- Takes disposable pipette tips and brings the air line to them. Datum: its lower end, z up, mm.
- Tip: mouth 5.25, narrowing by 1.5° a side; collar 7 across. It goes on 6.5 deep, must seal, and must stop at the same height each time. 25 N on and off.
- Stripping fork: slot 6.3 wide, 3 thick. It enters from the side with its underside at z 8, then the nozzle is drawn up through it.
- Holder: bore 8 from z 24.65 to 53.15, open at both ends, with an M3 set screw. It must take the upward push.
- Air line: a capillary of 1.6 outside runs to the very end, so that no other air lies inside. Its fitting has an M5 thread 4 long and sits on top.
- Water-based reagents; 60 a year.

Everything is round about one axis, so I turn it in one piece from 303 stainless, which resists the reagents.

The cone follows the tip's 1.5° and is 5.2 at its top, 0.05 under the mouth. Two O-rings of 3.5 x 1 do the sealing, squeezed by about 24 and 18%. The tip's rim stops on a shoulder of 5.6. A small groove below it removes the corner, so the rim seats flat.

The neck stays at 5.6 up to z 17, which leaves the fork 0.35 a side. A flange of 11 under the holder carries the 25 N of pressing a tip on. Only the pull of stripping is left to the set screw.

Inside, a 3.6 bore from the top leads the capillary down, and the last 15 is only 1.55. The capillary is drawn tight into it and cut flush, which leaves no open air. Where the wide bore meets the neck, (5.6 - 3.6) / 2 = 1 of wall remains.

The part in CadQuery (millimetres):

```python
"""Nozzle."""

import math
import cadquery as cq

HEAD_T = 12.7
HUB_L = 16
TIP_MOUTH = 5.25
TIP_TAPER = 1.5
NOZZLE_D, NOZZLE_END, NECK_D, NECK_L = 8, 47, 5.6, 17
CONE_D, CONE_L = TIP_MOUTH - 0.05, 6.5  # the tip's rim stops on the neck's shoulder
CONE_GROOVES, CONE_ROOT, CONE_GROOVE_W, CONE_RELIEF = (1.3, 3.7), 3.5, 1.3, (4.8, 0.5)
TUBE_D = 1.6
PITCH = {2.5: 0.45, 3: 0.5, 4: 0.7, 5: 0.8, 6: 1}


def revolved(profile):
    """A round piece from its (diameter, z) points, revolved about Z."""
    return cq.Workplane("XZ").polyline([(d / 2, z) for d, z in profile]).close().revolve(360, (0, 0, 0), (0, 1, 0))


NOZZLE_SHOULDER = NOZZLE_END - HEAD_T / 2 - HUB_L
NOZZLE_L = NOZZLE_END + HEAD_T / 2


def cone_d(z):
    return CONE_D - 2 * (CONE_L - z) * math.tan(math.radians(TIP_TAPER))


NOZZLE_CONE = [(cone_d(0.5) - 0.8, 0), (cone_d(0.5), 0.5), (CONE_D, CONE_L), (NECK_D, CONE_L), (NECK_D, NECK_L), (NOZZLE_D, NECK_L + 3), (NOZZLE_D, NOZZLE_SHOULDER - 2), (11, NOZZLE_SHOULDER - 2)]
NOZZLE_SHANK = [(NOZZLE_D - 0.6, NOZZLE_L), (NOZZLE_D - 0.03, NOZZLE_L - 0.3), (NOZZLE_D - 0.03, NOZZLE_SHOULDER), (11, NOZZLE_SHOULDER)]
NOZZLE_GROOVES = [(CONE_ROOT, z, CONE_GROOVE_W) for z in CONE_GROOVES] + [(CONE_RELIEF[0], CONE_L - CONE_RELIEF[1], CONE_RELIEF[1])]  # root, lower edge, width
NOZZLE_PORT = (5, 6)  # thread and its depth
NOZZLE_PASSAGE = ((TUBE_D - 0.05, 15), (3.6, 38.2))  # diameter and depth, from the end and from the top

nozzle = revolved([(0, 0), *NOZZLE_CONE, *NOZZLE_SHANK[::-1], (0, NOZZLE_L)])
for root, z, width in NOZZLE_GROOVES:
    nozzle = nozzle.cut(revolved([(root, z), (NOZZLE_D, z), (NOZZLE_D, z + width), (root, z + width)]))

(fine, fine_l), (wide, wide_l) = NOZZLE_PASSAGE
port, port_l = NOZZLE_PORT
nozzle = (
    nozzle
    .faces("<Z").workplane(origin=(0, 0, 0)).hole(fine, fine_l)
    .faces(">Z").workplane(origin=(0, 0, 0)).hole(wide, wide_l)
    .faces(">Z").workplane(origin=(0, 0, 0)).hole(port - PITCH[port], port_l + 2 * PITCH[port])
    .faces(">Z").workplane(origin=(0, 0, 0)).hole(port, port_l)
)

# the drill's point
point = cq.Solid.makeCone(fine / 2, wide / 2, 0.37, pnt=cq.Vector(0, 0, NOZZLE_L - wide_l - 0.37))
nozzle = nozzle.cut(cq.Workplane(obj=point))

result = nozzle
```
